- Shaft of a direct-drive gimbal motor. Datum: the housing's front face; depths count inward.
- Front bearing 8 × 16 × 5 mm, at 1.5 to 6.5 mm. Rear bearing 6 × 13 × 5 mm, at 28.5 to 33.5 mm, pushed forward by a spring washer.
- Magnet rotor: bore 10.04 mm, bonded on at 9.5 to 25.5 mm.
- Outside, a driven boss with an 8 mm bore reaches from 1 to 13 mm ahead of the face. A 3 mm cross pin passes it 7 mm ahead.
- Torque: 0.27 N m. At 3 g, 28 N acts 69 mm ahead of the face, across the shaft.
- A disc magnet, 4 × 2 mm, turns with the shaft. An encoder chip's face lies at 36.5 mm and wants it 1 to 1.6 mm away, as clear of the bearing's steel as possible.
- 200 a year.

Stainless 303 suits both ends: it hardly disturbs the encoder magnet's field, and it turns well. The shaft is turned from both ends in a collet, then cross-drilled in a jig.

A 10 mm middle carries the rotor. Its shoulders, at 6.5 and 28.5 mm, are shut in between the two bearings, so no clip is needed.

The front end is 8 mm in the bearing and 7.97 mm beyond it, so the bearing slides on freely and the boss has a film of retaining compound. The weak spot is the pin hole: 28 N × 62 mm = 1.7 N m over about 22 mm³ gives 79 MPa, under half the yield.

The rear end is 6 mm thick and stops at 35.2 mm. A pocket, 4.1 mm wide and 2 mm deep, holds the magnet flush, and its floor sets the position: 1.3 mm from the chip, with all but 0.3 mm of it outside the bearing. A wall of 0.95 mm remains round it.

The part in CadQuery (millimetres):

```python
"""Rotor shaft. Its shoulders are shut in between the two bearings. It carries the rotor, the encoder's magnet and, by a cross pin, the link that it turns."""

import cadquery as cq

LEAD_IN, CROSS_PIN_D = 0.3, 3
ROTOR_BEARING = (6, 13, 5)  # 686
AXIS_BEARING = (8, 16, 5)  # 688
HOUSING_L = 30
HOUSING_LIP = 1.5
CAP_T = 5
CAP_PILOT = 1.5
JOURNAL_D, SHAFT_END_D, SHOULDER_D, MAGNET = AXIS_BEARING[0], 7.97, 10, (4, 2)
MAGNET_PROUD = 0.2  # shaft and magnet end this far past the cap: near the encoder's chip, and out of the rear bearing's steel ring
BOSS_D, BOSS_L, BOSS_GAP = 22, 12, 1  # what is pinned on a drive's shaft


def half_section(points):
    """The section of a round piece, from (radius, height) corners."""
    return cq.Workplane("XZ").polyline(points).close()


FRONT_BEARING_TOP = HOUSING_LIP + AXIS_BEARING[2]
ROTOR_BEARING_Z = HOUSING_L - CAP_PILOT
ROTOR_SHAFT_Z = (-BOSS_GAP - BOSS_L, HOUSING_L + CAP_T + MAGNET_PROUD)
MAGNET_POCKET = MAGNET[0] + 0.1
ROTOR_SHAFT_FRONT = [(SHAFT_END_D / 2 - LEAD_IN, ROTOR_SHAFT_Z[0]), (SHAFT_END_D / 2, ROTOR_SHAFT_Z[0] + LEAD_IN), (SHAFT_END_D / 2, HOUSING_LIP - LEAD_IN), (JOURNAL_D / 2, HOUSING_LIP),
                     (JOURNAL_D / 2, FRONT_BEARING_TOP), (SHOULDER_D / 2, FRONT_BEARING_TOP)]
ROTOR_SHAFT_BACK = [(ROTOR_BEARING[0] / 2 - LEAD_IN, ROTOR_SHAFT_Z[1]), (ROTOR_BEARING[0] / 2, ROTOR_SHAFT_Z[1] - LEAD_IN), (ROTOR_BEARING[0] / 2, ROTOR_BEARING_Z),
                    (SHOULDER_D / 2 - 1, ROTOR_BEARING_Z), (SHOULDER_D / 2, ROTOR_BEARING_Z - 1)]

cross_pin = cq.Workplane("XZ", origin=(0, 0, -BOSS_GAP - BOSS_L / 2)).circle(CROSS_PIN_D / 2).extrude(BOSS_D / 2, both=True)

shaft = (
    half_section([(0, ROTOR_SHAFT_Z[0])] + ROTOR_SHAFT_FRONT + ROTOR_SHAFT_BACK[::-1] + [(0, ROTOR_SHAFT_Z[1])])
    .revolve(360, (0, 0), (0, 1))
    .faces(">Z").workplane(origin=(0, 0, 0)).hole(MAGNET_POCKET, MAGNET[1])
    .cut(cross_pin)
)

result = shaft
```
